The fixed hub of a drone's outrunner motor carries the stator outside and the shaft's bearings inside. 60,000 a year.

Heights are from the mounting face, upward.

- Mount: a 30 mm locating bore, at least 3 mm deep, and four M4 screws from below at (±15, ±15) mm.
- Stator: bore 56 mm, stack from 7 to 22 mm, bonded on. It gives up to 6 N m.
- Two 6901 bearings, 12 × 24 × 6 mm, for a 12 mm shaft. The lower one lies from −3 to 3 mm and the upper one from 16 to 22 mm.
- The rotor lifts with 132 N. A clip on the shaft passes this to the lower bearing's inner ring from below.
- The windings' heat should flow into the mount.
- The rotor turns at up to 3,200 rpm, its magnets 0.5 mm from the stator, so the seats must run true to each other.

Stator and bearings must share one axis, and heat must pass through the part. I die cast it in A380 aluminium and turn both bearing seats and the stator's seat in one chucking.

The 55.96 mm stator seat leaves a thin film for the adhesive. Over 15 mm of height, 6 N m shears the bond by only about 0.08 MPa. A flange 60 mm across sets the stator's height at 7 mm.

The bearing seats are 23.992 mm, a light press fit, with a shoulder between them. The lower bearing goes in from below, so the rotor's lift pushes it against its shoulder and never out. Its housing is also the 30 mm spigot that centres the motor, which saves height.

Between the bearing tube and the stator's wall I leave an open ring-shaped pocket, which spares the casting a thick lump. Its 6.5 mm floor takes the four tapped M4 holes. The casting is still uneven: the stator's wall is 2 to 2.7 mm thick and the bearing tube 2.9 to 4.8 mm. The floor sets last, so pores are likeliest there; cut open some first castings at the M4 holes to look for them.

CAD program (CadQuery, mm):

```python
"""Motor base."""

import cadquery as cq

BEARING_D = 24
BEARING_W = 6
PILOT_D = 30
PILOT_H = 3
STATOR_BORE = 56
STATOR_Z = 7
STACK = 15
HUB_TOP = STATOR_Z + STACK
MOTOR_SCREWS = [(x, y) for x in (-15, 15) for y in (-15, 15)]

RING_SEAT_R = BEARING_D / 2 - 0.004  # N7
FLOOR_Z = STATOR_Z - 0.5
BASE_PROFILE = [
    (BEARING_D / 2 + 0.3, -PILOT_H),
    (PILOT_D / 2 - 0.5, -PILOT_H),
    (PILOT_D / 2 - 0.02, 0.48 - PILOT_H),
    (PILOT_D / 2 - 0.02, 0),
    (STATOR_BORE / 2 + 2, 0),
    (STATOR_BORE / 2 + 1.8, STATOR_Z),
    (STATOR_BORE / 2 - 0.02, STATOR_Z),
    (STATOR_BORE / 2 - 0.02, HUB_TOP - 0.5),
    (STATOR_BORE / 2 - 0.52, HUB_TOP),
    (STATOR_BORE / 2 - 2, HUB_TOP),
    (STATOR_BORE / 2 - 2.7, FLOOR_Z),
    (BEARING_D / 2 + 3.6, FLOOR_Z),
    (BEARING_D / 2 + 2.9, HUB_TOP),
    (BEARING_D / 2 + 0.3, HUB_TOP),
    (RING_SEAT_R, HUB_TOP - 0.3),
    (RING_SEAT_R, HUB_TOP - BEARING_W),
    (BEARING_D / 2 - 1.2, HUB_TOP - BEARING_W),
    (BEARING_D / 2 - 1.2, BEARING_W - PILOT_H),
    (RING_SEAT_R, BEARING_W - PILOT_H),
    (RING_SEAT_R, 0.3 - PILOT_H),
]


def make_motor_base():
    screw_holes = cq.Workplane("XY").pushPoints(MOTOR_SCREWS).circle(4 / 2).extrude(STATOR_Z)
    return (
        cq.Workplane("XZ")
        .polyline(BASE_PROFILE)
        .close()
        .revolve(360, (0, 0, 0), (0, 1, 0))
        # both corners at the floor of the groove
        .edges("%CIRCLE")
        .filter(lambda e: abs(e.Center().z - FLOOR_Z) < 0.01)
        .fillet(1)
        .cut(screw_holes)
    )


result = make_motor_base()
```
